We need the first gear of a solar toy's drive, which sits on a tiny motor. Distances run along the motor shaft from the axis of the gear it drives.

- Motor shaft: smooth, 0.8 mm across, from 10.6 mm (the motor's face) to 6.6 mm.
- Driven gear: a face gear with 30 teeth of module 0.4, standing between 5.8 and 6.7 mm. Its axis crosses the shaft at a right angle. The tooth tips lie 1.2 mm below the shaft's axis and the roots 2.15 mm below.
- Reduction: about 4.3:1.
- A fixed wall begins at 9.4 mm.
- Speed 8,000 rpm, 14,000 unloaded. Torque 0.019 mN m, 0.037 at most.
- A child pushes it onto the shaft, and it must stop in the right place by itself.
- It runs dry. 100,000 are needed a year.

30 / 4.3 gives seven teeth. So few would be undercut at standard form, so the profile is shifted outward by half a module. The tips then stand 1.92 mm from the axis, 0.23 mm short of the face gear's roots.

The shaft ends at 6.6 mm, but the mating teeth go on to 5.8. I therefore close the bore with a 0.8 mm floor. It carries the pinion's teeth past the shaft's end, and it is also the stop that sets the position when a child pushes the gear on. At 3 mm long, the pinion stays 0.6 mm clear of the wall.

Acetal runs dry and moulds well at this size. The bore is 0.84 mm, and three small ribs in it stand 0.2 mm tight across the shaft. They crush to fit, so the grip doesn't depend on holding a bore to hundredths.

CAD program (build123d, mm):

```python
"""Motor pinion. It grips the motor's smooth shaft with three crush ribs, and its bore is blind, so that it stops on the shaft's end.
Z = 0 is its closed end, 5.8 mm from the face gear's axis, and Z runs toward the motor."""

import functools
import math
from build123d import *

def polar(length, angle):
    return Vector(length * math.cos(math.radians(angle)), length * math.sin(math.radians(angle)))


DRAFT = 1.0
LEAD_IN = 0.3
SLOPE = math.tan(math.radians(DRAFT))
SEAT_SLIP = 0.04
CRUSH, CREST_H, CREST_L, CREST_RAMP, CREST_FLANK, RIB_ANGLES = 0.2, 0.4, 2.0, 0.6, 0.6, (30, 150, 270)
FINE_MODULE = 0.4
PRESSURE_ANGLE = 20
BACKLASH = 0.08
PINION_TEETH = 7
MOTOR_FORM = (FINE_MODULE, 0.5, 1.3, 0.75, 0)  # module, shift, addendum, dedendum, flare
MOTOR_SHAFT_D = 0.8
MOTOR_PINION_T, PINION_FLOOR = 3.0, 0.8


def boss(at, d, root, tip):
    """A round boss along Z, d across at its tip, drafted toward its root."""
    with BuildPart() as part:
        with BuildSketch(Plane.XZ):
            Polygon((0, tip), (d / 2, tip), (d / 2 + abs(root - tip) * SLOPE, root), (0, root), align=None)
        revolve(axis=Axis.Z)
    return part.part.moved(Location(at))


def crush_ribs(crests, root, tip):
    """Pointed ribs along Z, ramped at the tip, that pressing flattens; each crest has a place and the angle that it faces."""
    knee = tip - math.copysign(CREST_RAMP, tip - root)
    with BuildPart() as one:
        for level, height in ((root, CREST_H + abs(knee - root) * SLOPE), (knee, CREST_H), (tip, CREST_H / 8)):
            with BuildSketch(Plane.XY.offset(level)):
                Polygon((height - CREST_H, 0), (-CREST_H, CREST_FLANK * height), (-CREST_H, -CREST_FLANK * height), align=None)
        loft(ruled=True)
    return [Pos(at.X, at.Y) * Rot(0, 0, angle) * one.part for at, angle in crests]


def bore(at, d, mouth, floor):
    """The room of a straight hole along Z with a lead-in at its mouth."""
    with BuildPart() as part:
        with BuildSketch(Plane.XZ):
            Polygon((0, mouth), (d / 2 + LEAD_IN / 2, mouth), (d / 2, mouth + math.copysign(LEAD_IN, floor - mouth)), (d / 2, floor), (0, floor), align=None)
        revolve(axis=Axis.Z)
    return part.part.moved(Location(at))


@functools.cache
def teeth(count, module, shift, addendum, dedendum, flare):
    """An involute outline with a tooth on +X; flare is the slope of a flank under the base circle, and at 0, as here, the flank is radial there."""
    pitch, slope = module * count / 2, math.radians(PRESSURE_ANGLE)
    base, root, tip = pitch * math.cos(slope), pitch - module * dedendum, pitch + module * addendum
    thickness = module * (math.pi / 2 + 2 * shift * math.tan(slope)) - BACKLASH / 2

    def half_angle(radius):
        roll = math.acos(min(1, base / radius))
        return math.degrees(thickness / 2 / pitch + math.tan(slope) - slope - math.tan(roll) + roll)

    start = max(base, root)
    radii = [start + (tip - start) * (k / 4) ** 1.5 for k in range(5)]
    foot = half_angle(root) - math.degrees(flare * (root - start) / root)
    with BuildLine() as tooth:
        for way in (-1, 1):
            Spline(*(polar(r, way * half_angle(r)) for r in radii))
            if root < base:
                Line(polar(root, way * foot), polar(base, way * half_angle(base)))
        RadiusArc(polar(tip, -half_angle(tip)), polar(tip, half_angle(tip)), -tip)
        RadiusArc(polar(root, foot), polar(root, 360 / count - foot), -root)
    with BuildSketch() as outline:
        make_face([edge.rotate(Axis.Z, 360 * k / count) for k in range(count) for edge in tooth.edges()])
    return outline.sketch


with BuildPart() as pinion:
    extrude(teeth(PINION_TEETH, *MOTOR_FORM), amount=MOTOR_PINION_T, dir=(0, 0, 1))
    add(boss((0, 0), MOTOR_SHAFT_D + SEAT_SLIP, MOTOR_PINION_T, PINION_FLOOR), mode=Mode.SUBTRACT)
    add(bore((0, 0), MOTOR_SHAFT_D, MOTOR_PINION_T, MOTOR_PINION_T - 2 * LEAD_IN), mode=Mode.SUBTRACT)
    add(crush_ribs([(polar((MOTOR_SHAFT_D - CRUSH) / 2, angle), angle + 180) for angle in RIB_ANGLES], PINION_FLOOR, PINION_FLOOR + CREST_L))

result = pinion.part
```
